Job: carry a rear motor of a quadcopter, with 15 N of thrust upward at (88.8, 95.9). Coordinates start at the flight stack's centre; x points outward and y toward the tail.

Two plates 5 mm apart grip the root, which may fill x 0 to 17 and y 0 to 39. M3 screws hold it at (30.5, 37.6), the outer end of the grip, and at (12.7, 35.6). An M3 stack screw at (15.25, 15.25) and an M2 screw at (10, 10) remain in place during a repair.

A radio cradle stands behind y 40, so a broken arm has to leave sideways, along x. The motor takes M3 screws on circles of 16 to 19 mm and needs an 8 mm hole for its shaft clip.

Left and right should share one part. Spares are used up quickly, so price comes before stiffness. Plan for 4,000 a year, flown in all weathers.

Sideways removal shapes the root. Its 3.2 mm slot for the stack screw runs along x and opens toward the centre, and the part of the root ahead of it stops at x 11.6, clear of the M2 screw. The rear lobe ends at y 38.9, so it passes 1.1 mm ahead of the cradle.

The arm leaves the body at 45°, with 82.5 mm from motor to outer screw. I make it 5 mm thick and 9.4 mm wide. The screw hole leaves 6.2 mm, or 25.4 mm³ of section modulus after bevelling, so thrust gives 15 x 82.5 / 25.4 = 49 MPa. The motor lifts 1.6 mm.

G10 laminate carries that stress at a low price; carbon would be about three times as stiff but dearer. The arm is routed along the fibres. Equal 0.3 mm bevels on both faces let it be turned over for the other side. Four radial slots take the motor's range of screw circles.

The model, in build123d:

```python
"""Rear arm."""

import math
from build123d import *

ARM_T = 5
BEVEL = 0.3
BODY_HALF = 16
WAIST_HALF = 17
M3_CLEAR = 3.2
STACK = 30.5  # mates with the 30.5 x 30.5 M3 flight stack
MINI_STACK = 20  # mates with the 20 x 20 M2 flight stack
NOSE_POST = (12.7, -81.3)
REAR_POST = (NOSE_POST[0], 35.6)
LOBE_R = BODY_HALF - NOSE_POST[0]
LOBE_X = BODY_HALF - 2 * LOBE_R
REAR_ARM = {"motor": (88.8, 95.9), "angle": 45, "ear": 82.5, "side": 1, "heel": -24.5, "belly": (0, 13.2), "tip": (19.2, 10), "throat": 18}
SHANK_HALF = 4.7
PAD_R = 13
NECK_R, HEEL_R, THROAT_R, TIP_R = 20, 12, 6, 0.6
MOTOR_RELIEF = 8
MOTOR_CIRCLES = (16, 19)  # mates with 22xx and 23xx motors, M3 on 16 to 19 mm
WAIST_REAR_R = 39
CROTCH_R = 2
ROOT_GAP = 0.1
REAR_ROOT_EDGE = [(ROOT_GAP, 23, 1), (LOBE_X, 29, 5)]


def rounded_edges(corners, closed=True):
    """Lines and tangent arcs through corners (x, y, radius)."""
    edges, turns = [], []
    for i, (x, y, r) in enumerate(corners):
        here = Vector(x, y)
        if not r:
            turns.append((here, here, here))
            continue
        back, ahead = ((Vector(*c[:2]) - here).normalized() for c in (corners[i - 1], corners[(i + 1) % len(corners)]))
        half = math.acos(back.dot(ahead)) / 2
        reach = r / math.tan(half)
        turns.append((here + back * reach, here + (back + ahead).normalized() * (r / math.sin(half) - r), here + ahead * reach))
    for i, (start, middle, end) in enumerate(turns):
        if (end - start).length > 1e-6:
            edges.append(Edge.make_three_point_arc(start, middle, end))
        following = turns[(i + 1) % len(turns)][0]
        if (closed or i < len(turns) - 1) and (following - end).length > 1e-6:
            edges.append(Edge.make_line(end, following))
    return edges


def nearest(shapes, point):
    return shapes.sort_by_distance(Vector(*point))[0]


def rim(face):
    return face.outer_wire().edges()


def on_arm(arm, along, across=0):
    """A point of the frame, given from the motor axis in the arm's own axes."""
    p = Vector(along, across).rotate(Axis.Z, arm["angle"]) + Vector(*arm["motor"])
    return p.X, p.Y


def in_arm(arm, x, y):
    """A point of the frame in the arm's own axes."""
    p = (Vector(x, y) - Vector(*arm["motor"])).rotate(Axis.Z, -arm["angle"])
    return p.X, p.Y


def flank(arm, across, x):
    """Where a line beside the arm's centre line reaches x."""
    x0, y0 = on_arm(arm, 0, across)
    return x, y0 + (x - x0) * math.tan(math.radians(arm["angle"]))


REAR_LOBE = [(BODY_HALF, REAR_POST[1] + LOBE_R, LOBE_R), (LOBE_X, REAR_POST[1] + LOBE_R, LOBE_R)]


def rear_root():
    """The inner end of a rear root. Its slot lies across the frame, so that the arm slides out sideways, ahead of the transmitter's bracket."""
    r = M3_CLEAR / 2
    prong, near, far = MINI_STACK / 2 + r, STACK / 2 - r, STACK / 2 + r
    slot = [(prong, near, 0.5), (far, near, r), (far, far, r), (ROOT_GAP, far, 0.5)]
    return [(WAIST_HALF, ROOT_GAP, 0.5), (prong, ROOT_GAP, 1), *slot, *REAR_ROOT_EDGE]


def arm_body(arm, root, post):
    """An arm along +x with the motor axis at the origin; root runs from the plain flank round to the horn's. Bevelled on both faces, it serves both sides of the frame."""
    side = arm["side"]
    neck = (-math.sqrt(PAD_R**2 - SHANK_HALF**2), -side * SHANK_HALF)
    heel = (arm["heel"], side * SHANK_HALF)
    belly, tip = ((x, side * y) for x, y in (arm["belly"], arm["tip"]))
    throat = Vector(PAD_R, 0).rotate(Axis.Z, side * arm["throat"])
    with BuildPart() as body:
        with BuildSketch() as outline:
            with BuildLine():
                add(rounded_edges([(*neck, 0), *((*in_arm(arm, x, y), r) for x, y, r in root), (*heel, 0)], closed=False))
                ThreePointArc(heel, belly, tip)
                Line(tip, throat)
                ThreePointArc(throat, (0, -side * PAD_R), neck)
            make_face()
            for corner, radius in ((neck, NECK_R), (heel, HEEL_R), (throat, THROAT_R), (tip, TIP_R)):
                fillet(nearest(outline.vertices(), corner), radius)
        extrude(amount=ARM_T, dir=(0, 0, 1))
        chamfer([edge for face in body.faces().filter_by(Axis.Z) for edge in rim(face)], BEVEL)
        with BuildSketch():
            Circle(MOTOR_RELIEF / 2)
            with PolarLocations(sum(MOTOR_CIRCLES) / 4, 4, start_angle=45):
                SlotCenterToCenter((MOTOR_CIRCLES[1] - MOTOR_CIRCLES[0]) / 2, M3_CLEAR)
        extrude(amount=ARM_T, mode=Mode.SUBTRACT)
        with Locations((-arm["ear"], 0), in_arm(arm, *post)):
            Hole(M3_CLEAR / 2)
    return body.part


root = [(*flank(REAR_ARM, -SHANK_HALF, WAIST_HALF), WAIST_REAR_R), *rear_root(),
        *reversed(REAR_LOBE), (*flank(REAR_ARM, SHANK_HALF, BODY_HALF), CROTCH_R)]

result = arm_body(REAR_ARM, root, REAR_POST)
```
